A mower's cutting disc carries five loose blades that must swing back when they hit a stone. This screw is a blade's pivot, and the owner undoes it to change the blade. Datum: the disc's underside.
- Screws into an M4 insert, 5 mm across and 6 mm long, flush with the underside.
- The blade is 0.6 mm thick with a 5.2 mm hole. It must turn freely when the screw is tight, with 0.3 to 0.5 mm of end play.
- The blade pulls outward with 19 N at 3,000 rpm; a stone may add a blow of 500 N.
- A guard's rim lies 4 mm below the underside; nothing may pass it.
- Must not work loose. Wet grass, fertiliser.
- 300,000 a year.

If the head clamped the blade, the blade couldn't swing. So the screw has a shoulder, 5 mm across and 1 mm high, that tightens against the insert. The 0.6 blade turns on it with 0.4 of end play and 0.1 round the hole.

At 300,000 a year it is cold-headed from stainless steel 304, which stands up to fertiliser and gets harder in the forming. The head is 8.6 across, well over the blade's hole. It ends 3.4 below the disc, inside the guard's 4, with a bevelled edge so that grass slides off. A 2.5 mm hexagon socket, 1.8 deep, takes a common key.

Under the shoulder the shank is relieved to 3 mm for 0.7, so that the shoulder seats fully. Heading can't form a neck thinner than the shank, so it is turned in before the thread is rolled. That neck is the weak point: 500 N at 1.4 mm gives about 260 MPa, even without help from the clamped shoulder. The M4 shank ends 6 mm deep, level with the insert's end, and a locking patch on the thread holds it against vibration. The patch wears each time the screw is undone and is good for about five refits, so new blades must be sold with new screws, and the manual must tell the owner to fit them together.

The model, in build123d:

```python
"""Blade screw. The origin is the face of its shoulder; the shank points to -z. Its thread carries a locking patch."""

import math
from build123d import *

def outline(corners, grow=0, z=0):
    """A closed wire through corners (x, y) or (x, y, radius), moved outward by grow."""
    points = [Vector(c[0], c[1], z) for c in corners]
    hand = math.copysign(1, sum(a.cross(b).Z for a, b in zip(points, points[1:] + points[:1])))
    edges, ends = [], []
    for k, corner in enumerate(corners):
        come, go = (points[k] - points[k - 1]).normalized(), (points[(k + 1) % len(points)] - points[k]).normalized()
        turn = math.atan2(come.cross(go).Z, come.dot(go))
        at = points[k] + (come + go).normalized().cross(Vector(0, 0, hand)) * (grow / math.cos(turn / 2))
        radius = max(corner[2] + grow * hand * math.copysign(1, turn), 0.25) if len(corner) > 2 and corner[2] else 0
        run = radius * math.tan(abs(turn) / 2)
        ends.append((at - come * run, at + go * run))
        if radius:
            edges.append(Edge.make_three_point_arc(ends[-1][0], at + (go - come).normalized() * (radius / math.cos(turn / 2) - radius), ends[-1][1]))
        else:
            edges.append(None)
    lines = [Edge.make_line(a[1], b[0]) for a, b in zip(ends, ends[1:] + ends[:1])]
    return Wire([e for pair in zip(edges, lines) for e in pair if e is not None])


def turned(profile, x=0, y=0):
    """A profile of (r, z) or (r, z, radius) revolved about an upright axis."""
    return Solid.revolve(Face(Plane.XZ * outline(profile)), 360, Axis.Z).translate((x, y, 0))


with BuildPart() as screw:
    add(turned([(0, -6), (2, -6), (2, -0.7), (1.5, -0.7), (1.5, 0), (2.5, 0), (2.5, 1), (4.3, 1), (4.3, 2.2), (3.3, 3.4), (0, 3.4)]))
    with BuildSketch(Plane.XY.offset(3.4)):
        RegularPolygon(1.25, 6, major_radius=False)
    extrude(amount=-1.8, mode=Mode.SUBTRACT)

result = screw.part
```
